Three AA cells lie side by side on top of a classroom robot, and pupils change them by hand. Datum: the holder's middle, x along the cells, z up from the deck.

- Cells: 14.3 mm across and 50.3 mm long, at most 14.5 and 50.5 mm, alternating in direction.
- Deck: flat, with raised rings 1 mm high under the holder; M3 countersunk screws at (-0.3, -15) and (2.5, 15).
- Contacts on each cell's axis: 3 mm rivets through the end walls, their rolled ends 0.6 mm high. Inside, strips 0.3 mm thick at both ends, a 0.6 mm head at plus and a spring 3.5 mm long when fitted at minus.
- Two 1.6 mm leads leave at the rear, 8.2 mm from the outer cells' axes, 45 degrees down and inward.
- Cells must stay in when the robot is turned over. No live metal may stand proud outside.
- 5,000 a year.

Every change of cells bends whatever holds them, so the material is polypropylene, which flexes many times without cracking.

The inside length adds up: 50.3 + 0.6 + 3.5 + 2 x 0.3 = 55 mm. With 2 mm end walls the holder is 59 mm long. The cells lie at 15.4 mm pitch, which leaves room for fins 0.8 mm thick between them.

Four side tabs wrap 35 degrees over the outer cells and spring out about 1.1 mm as a cell passes. Four fins with 0.4 mm barbs hold the middle cell. They bend into the outer bays, so that cell goes in first. Windows in the floor below tabs and barbs let the mould form these undercuts straight.

Feet and screw pads of 1.1 mm lift the floor over the deck's rings. Outside, each rivet has a recess 1 mm deep, so its end lies 0.4 mm below the face. The low sides leave the cells open to fingers.

Each bay has a plus and a minus sign in its floor, 6 mm long and sunk 0.3 mm so that the cells still lie flat: plus at the rear for the two outer cells and at the front for the middle one. Without them nothing shows which way round each cell goes. One put in backwards still touches both contacts, and the other two can then charge it until it leaks or bursts. The signs warn of this but don't prevent it. They lie 16 mm from the holder's middle, because in an empty bay the spring stretches to 7 mm and would hide a sign nearer the end.

The part in FreeCAD (millimetres):

```python
"""Battery holder."""

import math
import FreeCAD as App
import Part
from FreeCAD import Vector

FINE_DRAFT = 0.6
FINE_SLOPE = math.tan(math.radians(FINE_DRAFT))
GRID = 10
FRONT_SLOTS_X = (44, 54)
BOLT_HOLE = 3.2
CELL_D = 14.3
CELL_PITCH = 15.4
HOLDER_AT = (51.5, -5)
HOLDER_L, HOLDER_W, HOLDER_H, HOLDER_CORNER = 59, 48, 16.5, 6
HOLDER_FOOT, HOLDER_FLOOR, HOLDER_END, HOLDER_SIDE, HOLDER_SIDE_H = 1.1, 1.4, 2, 1.2, 7.5
FLOOR_Z = HOLDER_FOOT + HOLDER_FLOOR
CELL_Z = FLOOR_Z + CELL_D / 2
HOLDER_FEET, HOLDER_FOOT_D, HOLDER_PAD_D = [(x, y) for x in (-25, 20) for y in (-18.5, 18.5)], 3, 8.5
HOLDER_SCREWS = [(51.2, -2 * GRID), (FRONT_SLOTS_X[1], GRID)]  # on the deck
TAB_L, TAB_PITCH, TAB_WRAP, TAB_WINDOW = 15, 30, 35, 1.8
FIN_T, FIN_ROOT, FIN_L, FIN_H, FIN_GAP, FIN_BARB = 0.8, 1.5, 7, 14.5, 1.3, 0.4
FRONT_HOLE_D, FRONT_HOLE_Z = 3.2, CELL_Z - 1
RIVET_HOLE = 3.2
RIVET_SINK_D, RIVET_SINK = 7.5, 1  # the live rivets end 0.4 inside the wall's face
TAG_EYE_AT = 8.2
LEAD_HOLE = 2
SIGN_AT, SIGN_L, SIGN_W, SIGN_DEEP = 16, 6, 1.2, 0.3  # clear of the springs, which reach x = 20.2 in an empty bay
PLUS_SIDES = (-1, 1, -1)  # each bay's plus end, from -y to +y: 1 front, -1 rear


def polar(radius, angle, along=0.0):
    """The point at radius on the ray at angle, moved to the left of the ray by along."""
    c, s = math.cos(math.radians(angle)), math.sin(math.radians(angle))
    return radius * c - along * s, radius * s + along * c


def steps(pitch, count):
    return [pitch * (k - (count - 1) / 2) for k in range(count)]


SIDE_IN = HOLDER_W / 2 - HOLDER_SIDE
TAB_R = SIDE_IN - CELL_PITCH
TAB_TIP = (CELL_PITCH + polar(TAB_R, TAB_WRAP)[0], CELL_Z + polar(TAB_R, TAB_WRAP)[1])
HOLDER_HOLES = [(x - HOLDER_AT[0], y - HOLDER_AT[1]) for x, y in HOLDER_SCREWS]
FIN_IN, FIN_PITCH = (CELL_PITCH - FIN_T) / 2, HOLDER_L - 2 * (HOLDER_END + FIN_GAP) - FIN_L
FIN_TIP = (CELL_D / 2 - FIN_BARB, CELL_Z + 2.6)
LEAD_Y, LEAD_Z = CELL_PITCH - polar(TAG_EYE_AT, 45)[0], CELL_Z - polar(TAG_EYE_AT, 45)[1]


def polyline(*points):
    """The edges through the (y, z) points, in the plane x = 0."""
    return Part.makePolygon([Vector(0, y, z) for y, z in points]).Edges


def tab_arc(radius, start, end):
    """An arc about the outer cell's axis, in the plane x = 0."""
    points = [polar(radius, angle) for angle in (start, (start + end) / 2, end)]
    return Part.Arc(*[Vector(0, CELL_PITCH + y, CELL_Z + z) for y, z in points]).toShape()


def prism(edges, length):
    """The closed profile extruded along x, half of the length each way."""
    face = Part.Face(Part.Wire(edges))
    return face.extrude(Vector(length, 0, 0)).translated(Vector(-length / 2, 0, 0))


def four(shape, pitch):
    """The shape, which is symmetric in x, on both sides in y and at both places along x."""
    pair = [shape, shape.rotated(Vector(0, 0, 0), Vector(0, 0, 1), 180)]
    return [s.translated(Vector(x, 0, 0)) for x in steps(pitch, 2) for s in pair]


def tapered_box(length, width, z, height):
    """A box on z, centred in x and y, that narrows by the fine draft; a negative height goes down."""
    wires = []
    for inset, level in ((0, z), (abs(height) * FINE_SLOPE, z + height)):
        x, y = length / 2 - inset, width / 2 - inset
        wires.append(Part.makePolygon([Vector(px, py, level) for px, py in ((-x, -y), (x, -y), (x, y), (-x, y), (-x, -y))]))
    return Part.makeLoft(wires, True, True)


def x_cylinder(radius, length, x, y, z):
    """A cylinder along x, centred on the point."""
    return Part.makeCylinder(radius, length, Vector(x - length / 2, y, z), Vector(1, 0, 0))


def tab_windows():
    """Open under the four tabs and the four fins' barbs that keep the cells in, so that the mould can form them"""
    under_tab = polyline(TAB_TIP, (SIDE_IN - TAB_WINDOW, 0), (SIDE_IN + CELL_Z * FINE_SLOPE, 0), (SIDE_IN, CELL_Z))
    under_tab.append(tab_arc(TAB_R, 0, TAB_WRAP))
    under_fin = polyline(FIN_TIP, (FIN_TIP[0] - 1.5, CELL_Z), (FIN_TIP[0] - 2, 0), (FIN_IN + CELL_Z * FINE_SLOPE, 0), (FIN_IN, CELL_Z + 0.5), FIN_TIP)
    return four(prism(under_tab, TAB_L), TAB_PITCH) + four(prism(under_fin, FIN_L), FIN_PITCH)


def holder_bay():
    """The room for the cells, which has its nominal length at the rivets' height."""
    length = HOLDER_L - 2 * HOLDER_END + 2 * (HOLDER_H - CELL_Z) * FINE_SLOPE
    width = 2 * SIDE_IN + 2 * (HOLDER_H - FLOOR_Z) * FINE_SLOPE
    return tapered_box(length, width, HOLDER_H, FLOOR_Z - HOLDER_H)


def make_tab():
    half_w = HOLDER_W / 2
    outer_r = TAB_R + HOLDER_SIDE
    tip_y, tip_z = polar(outer_r, TAB_WRAP)
    edges = polyline((SIDE_IN, CELL_Z), (SIDE_IN, FLOOR_Z), (half_w, FLOOR_Z), (half_w, CELL_Z))
    edges.append(tab_arc(outer_r, 0, TAB_WRAP))
    edges += polyline((CELL_PITCH + tip_y, CELL_Z + tip_z), TAB_TIP)
    edges.append(tab_arc(TAB_R, TAB_WRAP, 0))
    outline = Part.makeBox(TAB_L, 2 * HOLDER_W, 2 * HOLDER_H, Vector(-TAB_L / 2, -HOLDER_W, CELL_Z + tip_z - 2 * HOLDER_H))
    outline = outline.makeFillet(2, [e for e in outline.Edges if e.Length > HOLDER_W])
    return prism(edges, TAB_L).common(outline)


def make_fin():
    edges = polyline((FIN_IN, FLOOR_Z), (FIN_IN + FIN_ROOT, FLOOR_Z), (FIN_IN + FIN_T + 0.06, CELL_Z - 1), (FIN_IN + FIN_T, FIN_H), (FIN_IN + 0.25, FIN_H), FIN_TIP, (FIN_IN, CELL_Z + 0.5), (FIN_IN, FLOOR_Z))
    return prism(edges, FIN_L).common(tapered_box(FIN_L, HOLDER_W, FLOOR_Z, HOLDER_H))


def make_battery_holder():
    half_l, half_w = HOLDER_L / 2, HOLDER_W / 2
    inner = half_l - HOLDER_END
    holder = Part.makeBox(HOLDER_L, HOLDER_W, HOLDER_H - HOLDER_FOOT, Vector(-half_l, -half_w, HOLDER_FOOT))
    top_edges = [e for e in holder.Edges if abs(e.CenterOfMass.z - HOLDER_H) < 0.01 and abs(e.CenterOfMass.x) < 0.01]
    holder = holder.makeFillet(HOLDER_CORNER, top_edges)
    holder = holder.cut(holder_bay())
    holder = holder.cut(Part.makeBox(2 * inner - 1, HOLDER_W + 1, HOLDER_H, Vector(0.5 - inner, -half_w - 0.5, HOLDER_SIDE_H)))
    holder = holder.multiFuse(four(make_tab(), TAB_PITCH) + four(make_fin(), FIN_PITCH)).removeSplitter()
    holder = holder.cut(tab_windows())

    feet = [Part.makeCylinder(HOLDER_FOOT_D / 2, HOLDER_FOOT, Vector(x, y, 0)) for x, y in HOLDER_FEET]
    feet += [Part.makeCylinder(HOLDER_PAD_D / 2, HOLDER_FOOT, Vector(x, y, 0)) for x, y in HOLDER_HOLES]
    holder = holder.multiFuse(feet).removeSplitter()

    holes = []
    for x, y in HOLDER_HOLES:
        holes.append(Part.makeCone(1.5, 3.4, 1.9, Vector(x, y, FLOOR_Z - 1.9)))  # for ISO 10642 M3
        holes.append(Part.makeCylinder(BOLT_HOLE / 2, HOLDER_H + 1, Vector(x, y, -1)))
    for y in steps(CELL_PITCH, 3):
        holes.append(x_cylinder(RIVET_HOLE / 2, HOLDER_L + 2, 0, y, CELL_Z))
        for side in (1, -1):
            holes.append(x_cylinder(RIVET_SINK_D / 2, 2 * RIVET_SINK, side * half_l, y, CELL_Z))
    for y in steps(2 * LEAD_Y, 2):
        holes.append(x_cylinder(LEAD_HOLE / 2, 2 * HOLDER_END + 0.6, -half_l, y, LEAD_Z))
    for y in steps(CELL_PITCH, 2):
        holes.append(x_cylinder(FRONT_HOLE_D / 2, 2 * HOLDER_END + 0.6, half_l, y, FRONT_HOLE_Z))
    for hole in holes:
        holder = holder.cut(hole)

    signs = []  # plus and minus signs
    for y, plus in zip(steps(CELL_PITCH, 3), PLUS_SIDES):
        for x, l, w in ((SIGN_AT, SIGN_W, SIGN_L), (-SIGN_AT, SIGN_W, SIGN_L), (plus * SIGN_AT, SIGN_L, SIGN_W)):
            signs.append(Part.makeBox(l, w, SIGN_DEEP, Vector(x - l / 2, y - w / 2, FLOOR_Z - SIGN_DEEP)))
    for sign in signs:
        holder = holder.cut(sign)
    return holder.removeSplitter()


result = make_battery_holder()
Part.show(result)
```
